Design the threaded ring that clamps the stem packing of a glue valve into its stainless body.

Heights in mm from its lower face. That face presses on a steel housing whose rim runs from 8.2 to 9.95 across, and covers a seal heel 7.45 across, flush with the rim. The body's M12 x 1 thread runs from 1.3 to 8.8; below it the bore is 11. A 3.97 stem slides through the centre and must not touch.

The gland is tightened from above with a hex key before the stem goes in. It must stay below 8.8, since the room above has to stay clear to show leaks. Glue at 30 kgf/cm² pushes up with at most 195 N, on the ring between the stem and the housing's 10 mm bore, but glue reaches the gland only if the packing leaks. The yearly need is 1,500.

Stainless threads tend to seize in a stainless body, so the gland is brass C360. It is barely exposed to glue, and it turns cleanly from round bar.

It is 8.5 mm high, so it ends 0.3 mm below the body's top. A plain nose, 9.9 mm across and 3 mm long, reaches past the start of the body's thread to the housing. Its flat end bears on the rim and also keeps the seal's heel down. Above it about 4 mm of full M12 thread carries the 195 N.

The key socket is 6 mm across flats and 4 mm deep, broached. A 6.1 mm well goes on to 6.5 mm, giving the broach's chips somewhere to go and leaving a 2 mm floor. The 4.5 mm hole in that floor clears the stem by 0.27 mm a side.

The model, in CadQuery:

```python
"""Gland."""

import math

import cadquery as cq

M12F = (12, 1, 11)
lead = 0.3  # lead-in on spigots, bores and shaft ends
stem_hole_d = 4.5
gland_l, gland_nose_d, gland_nose_l, gland_root_d = 8.5, 9.9, 3, 10.5
gland_key, gland_key_h, gland_well_d, gland_well_h = 6, 4, 6.1, 6.5


def half_section(*corners):
    """Sketch to revolve about Z, through corners given as (diameter, z)."""
    return cq.Workplane("XZ").polyline([(d / 2, z) for d, z in corners]).close()


rise = (M12F[0] - gland_root_d) / 2
gland = half_section(
    (0, 0), (gland_nose_d - 2 * lead, 0), (gland_nose_d, lead), (gland_nose_d, gland_nose_l), (gland_root_d, gland_nose_l),
    (M12F[0], gland_nose_l + rise), (M12F[0], gland_l - rise), (gland_root_d, gland_l), (0, gland_l),
).revolve(360, (0, 0, 0), (0, 1, 0))
# key socket, open to the vented room and well clear of the stem
key_socket = (
    cq.Workplane("XY", origin=(0, 0, gland_l))
    .polygon(6, gland_key / math.cos(math.pi / 6))
    .extrude(-gland_key_h)
)
gland = (
    gland.faces(">Z").workplane(origin=(0, 0, 0))
    .cskHole(gland_well_d, gland_well_d + 2 * lead, 90, depth=gland_well_h)
    .cut(key_socket)
    .faces(">Z").workplane(origin=(0, 0, 0))
    .hole(stem_hole_d)
)

result = gland
```
